We need a seat for a satellite receiver just under the deck of a small aircraft, with nothing conductive beneath or around the antenna.

The receiver is 25 × 25 × 9, weighs 14 g and is held by double-sided tape. It has to come off for repair. Flight loads reach 4 g.

The only support is a plywood frame behind it. Take the frame's front face as x 0, forwards positive, and z from the ground. The frame is 3 thick and has a mortise 16.3 wide and 3.3 high, centred, with its floor nominally at z 82. The deck's underside lies at z 95.8. The receiver's rear edge should be 4 mm ahead of the frame. Make 400 a year.

The receiver pulls with 0.014 kg × 39 = 0.55 N, 16.5 mm ahead of the frame. On a 16 × 3 tenon that is 9 N mm / 24 mm³ = 0.4 MPa, so strength decides nothing here. The mortise sets the thickness at 3 mm.

Plywood suits because it does not conduct, as carbon would, and it glues to the frame. One laser-cut outline makes the whole piece; varnish keeps damp out and gives the tape a clean surface.

The plate is 28 wide and reaches 32 forwards, so it leaves 1.5 mm on each side of the receiver and 3 mm ahead of it. Its corners are rounded to 2. The tenon is 16 wide and goes right through the frame; the wider plate butts against the frame's face and squares the shelf. With the receiver on top, at z 94, nearly 2 mm remain under the deck.

CAD program (CadQuery, mm):

```python
"""Shelf. x runs aft, with the frame's front face at 306; z 0 is the shelf's underside, 82 above the ground."""

import cadquery as cq

PLY = 3  # thickness of the shelf and of its frame
FRAME_X = (306, 516, 578)  # front faces of the aircraft's frames; the first one carries the shelf
FLOOR_TENON = 8
SHELF_X = 274
SHELF_HALF = 14

tenon = cq.Workplane("XY", origin=(FRAME_X[0] - 1, 0, 0)).box(
    PLY + 1, 2 * FLOOR_TENON, PLY, centered=(False, True, False)
)

shelf = (
    cq.Workplane("XY", origin=(SHELF_X, 0, 0))
    .box(FRAME_X[0] - SHELF_X, 2 * SHELF_HALF, PLY, centered=(False, True, False))
    .edges("|Z")
    .fillet(2)
    .union(tenon)
)

result = shelf
```
